To bend a robot's wrist, a long shaft runs at up to 4,730 rpm through another hollow shaft of 26 mm bore, from a spur wheel behind the elbow to a mitre gear in the wrist, carrying 3.2 N·m. Along the axis, from above the elbow, the wheel (bore 19 mm) sits from −16 to 1 mm, a ball bearing of 20 mm bore from 1 to 8, whose inner ring is 23.8 mm across, a second bearing of 20 mm bore and 14 mm width from 637, and the mitre gear (bore 19 mm) from 651.25 to 667.75. A fixed 12 mm cable tube passes through on plain bushes 14 mm outside; the wheel must come off again for service, and 40 shafts are made a year.

The shaft has to fit between a 26 mm bore and 14 mm bushes. Drawn C45 tube of 24 × 14 mm leaves 1 mm outside, but it can't be used as bought. Over this length it may be bowed by about 1 mm and would then rub, so it is straightened to 0.2 mm run-out before its seats are ground. Its bore may also be 0.15 mm off, too much for pressing in the bushes. The tube is therefore ordered with a 13.7 mm bore and reamed to 14 H7 for 12 mm at each end; the program draws 14 mm throughout.

Speed is the real test. Over about 640 mm between bearings the tube whirls near 8,200 rpm, 1.7 times its fastest.

Seats are turned and ground at both ends. The front bearing stops against the full 24 mm. At the rear a short 22 mm step stops the other one, since 24 mm would rub past its 23.8 mm inner ring.

The mitre gear's seat is 0.03 mm oversize, for pressing. The wheel's is 0.02, so that it can be shrunk on and pulled off. At 19 mm the wall is still 2.5 mm, and 3.2 N·m gives under 4 MPa.

The part in FreeCAD (millimetres):

```python
"""J5 shaft."""

import FreeCAD as App
import Part
from FreeCAD import Vector

PRESS = 0.03
SHRINK = 0.02
BEARING_FIT = 0.01
BEARING_6204 = (20, 47, 14)
BEARING_6804 = (20, 32, 7)
END_FLOAT = 2  # the shaft is located at the wrist, and its rear end has this room along the axis


FOREARM_L = 800
REAR_X = -20
J4_OUTPUT_X = 634
J4_WHEEL_X = 1
J5_TUBE = (14, 24)
HUB_BORE = 19


def stepped_shaft(bore, start, *steps):
    """Half section of a shaft from its steps (diameter, where it ends), with a lead-in at both ends."""
    starts = [start, *(end for _, end in steps)]
    (first, _), *middle, (last, end) = [p for (d, z1), z0 in zip(steps, starts) for p in ((d / 2, z0), (d / 2, z1))]
    return [(bore / 2, start), (first - 0.5, start), (first, start + 1), *middle, (last, end - 1), (last - 0.5, end), (bore / 2, end)]


CROSS_X = -117.25
MITRE_BACK = 31.5
GUIDE_BUSH = [(6.05, -10), (7, -10), (7, 0), (9.5, 0), (9.5, 1), (6.05, 1)]
J5_SHAFT = stepped_shaft(J5_TUBE[0], REAR_X + END_FLOAT + GUIDE_BUSH[-1][1], (HUB_BORE + SHRINK, J4_WHEEL_X),
                         (BEARING_6804[0] + BEARING_FIT, J4_WHEEL_X + BEARING_6804[2]), (22, J4_WHEEL_X + 10), (J5_TUBE[1], J4_OUTPUT_X + 3),
                         (BEARING_6204[0] + BEARING_FIT, FOREARM_L + CROSS_X - MITRE_BACK), (HUB_BORE + PRESS, FOREARM_L + CROSS_X - 16))


def spin(profile):
    """Revolves a half section (r, z) about the z axis."""
    points = [Vector(r, 0, z) for r, z in profile]
    face = Part.Face(Part.makePolygon([*points, points[0]]))
    return face.revolve(Vector(0, 0, 0), Vector(0, 0, 1), 360)


result = spin(J5_SHAFT)
Part.show(result)
```
